- Holds a snap-in IEC C14 inlet and keeps a loose mains wire away from low-voltage parts.
- Stands on an earthed steel floor. Datum: floor top, machine's centre line, x toward the nose.
- Inlet: cut-out 47.5 wide × 27.5 high, centred at y -60, 22.5 above the floor, in a face at x 816. Its catches suit 1.5 mm sheet.
- Floor screws: M4 from below at (744, -32), (802, -32), (786, -88) and (802, -88).
- Power supply: x 676 to 764, y -91 to -39, 32 high, mains terminals at the nose end. Low-voltage parts lie at y above -20.
- Cover: at least 50 free above the floor.
- Load: 250 N push on the plug.
- Indoors; 800 a year.

The inlet needs a stiff front and the wires need an earthed wall, so one bent sheet does both. I use 1.5 mm galvanised steel, as the inlet's catches require.

The front is 76 mm wide with a cheek folded back at each side. A 250 N push lands as 125 N on each side of the cut-out, 14 mm from a cheek. With the ends held, that bends the wall by 125 × 14.25 × 61.75 / 76 = 1,450 N mm at each fold. Over a 39 mm fold this is about 100 MPa.

The cheek toward the low voltage is 80 mm long, so it reaches back past the supply's mains terminals. The other only braces the front, and 38 mm does. At 44 mm high, the walls stand 12 mm above the supply.

Each cheek has a 16 mm foot turned inward, with holes for two clinch nuts, so the screws go in from below. The holes' centres are 9 mm from the cheeks and so 7 mm from the foot's free edge, as an M4 clinch nut needs. Right over the brief's floor holes they would be only 6 mm from that edge, which could then bulge and let the nut hold poorly; a foot 1 mm wider would touch the supply. I therefore ask the floor's designer to move its four holes 1 mm toward the cheeks, to y -31 and -89. Without that, the screws don't meet the nuts. The feet are bent first, then the short cheek, then the long one.

The part in CadQuery (millimetres):

```python
"""Mains barrier. Its front wall holds the inlet, and the two cheeks take the plug's push down to the pan.
It is earthed through the pan: a mains wire that comes off its terminal is too short to get past it.
The pan is the brief's floor. Here x is the brief's -y, y runs up from the floor's top, and z runs back from the front's outer face, at the brief's x 816."""

import math
import cadquery as cq

SIDES = (-1, 1)  # right, left
CLINCH_HOLE = {3: 4.2, 4: 5.4, 6: 8.7}  # shanks of self-clinching nuts and standoffs

INLET_Y = -60
INLET_Z = 30
INLET_CUT = (47.5, 27.5)
PAN_T = 1.5
PAN_Z = 6
PAN_R = 1.5
PAN_NOSE = 810
INLET_X = 816
GUARD_HALF = 98
PAN_TOP = PAN_Z + PAN_T
BARRIER_CHEEKS, BARRIER_H, BARRIER_FOOT = [(-22, 80), (-GUARD_HALF, 38)], 44, 16  # y and length of each; the low voltage lies left of the long one
BARRIER_NUT, BARRIER_NUT_END = 9, 8  # from the cheek, and from the ends of its foot; it leaves the nut 7 to the foot's free edge


def allowance(angle, radius, t):
    """Length of a bend in the flat."""
    return math.radians(abs(angle)) * (radius + k_factor(radius, t) * t)


def k_factor(radius, t):
    return 0.38 if radius <= t else 0.43 if radius <= 3 * t else 0.5


RELIEF = 4
RELIEF_EDGE = PAN_R + PAN_T - allowance(90, PAN_R, PAN_T) / 2 + RELIEF  # from the sharp outside corner
FOOT_START = INLET_X - PAN_NOSE


def front_wall():
    """The wall with its inlet, and the bends that lead into the cheeks."""
    left, right = (-y for y, _ in BARRIER_CHEEKS)
    bends = (
        cq.Workplane("XZ", origin=(0, BARRIER_H, 0))
        .polyline([
            (left, 0), (right, 0), (right, FOOT_START), (right - PAN_T, FOOT_START),
            (right - PAN_T, PAN_T), (left + PAN_T, PAN_T), (left + PAN_T, FOOT_START), (left, FOOT_START),
        ])
        .close()
        .extrude(BARRIER_H - RELIEF_EDGE)
        .edges("|Y and >>Z[1]").fillet(PAN_R)
        .edges("|Y and <Z").fillet(PAN_R + PAN_T)
    )
    tongue = (
        cq.Workplane("XY", origin=(left + RELIEF_EDGE, 0, 0))
        .box(right - left - 2 * RELIEF_EDGE, BARRIER_H, PAN_T, centered=False)
        .edges("|Z and <Y").fillet(3)
    )
    inlet = (
        cq.Workplane("XY", origin=(-INLET_Y, INLET_Z - PAN_TOP, 0))
        .placeSketch(cq.Sketch().rect(*INLET_CUT).vertices().fillet(1))
        .extrude(PAN_T)
    )
    return bends.union(tongue).cut(inlet)


def cheek(side, x, length):
    """A cheek and its foot, which is turned in under the inlet."""
    middle = (FOOT_START + length) / 2
    body = (
        cq.Workplane("XY", origin=(0, 0, FOOT_START))
        .polyline([
            (x, 0), (x - side * BARRIER_FOOT, 0), (x - side * BARRIER_FOOT, PAN_T),
            (x - side * PAN_T, PAN_T), (x - side * PAN_T, BARRIER_H), (x, BARRIER_H),
        ])
        .close()
        .extrude(length - FOOT_START)
        .edges(cq.selectors.NearestToPointSelector((x - side * PAN_T, PAN_T, middle))).fillet(PAN_R)
        .edges(cq.selectors.NearestToPointSelector((x, 0, middle))).fillet(PAN_R + PAN_T)
        .edges("|X and >Y and >Z").fillet(3)
        .edges("|Y and >X" if side < 0 else "|Y and <X").fillet(3)
    )
    nuts = (
        cq.Workplane("XZ")
        .pushPoints([(x - side * BARRIER_NUT, z) for z in (FOOT_START + BARRIER_NUT_END, length - BARRIER_NUT_END)])
        .circle(CLINCH_HOLE[4] / 2)
        .extrude(-PAN_T)
    )
    return body.cut(nuts)


barrier = front_wall()
for s, (y, length) in zip(SIDES, BARRIER_CHEEKS):
    barrier = barrier.union(cheek(s, -y, length))

result = barrier
```
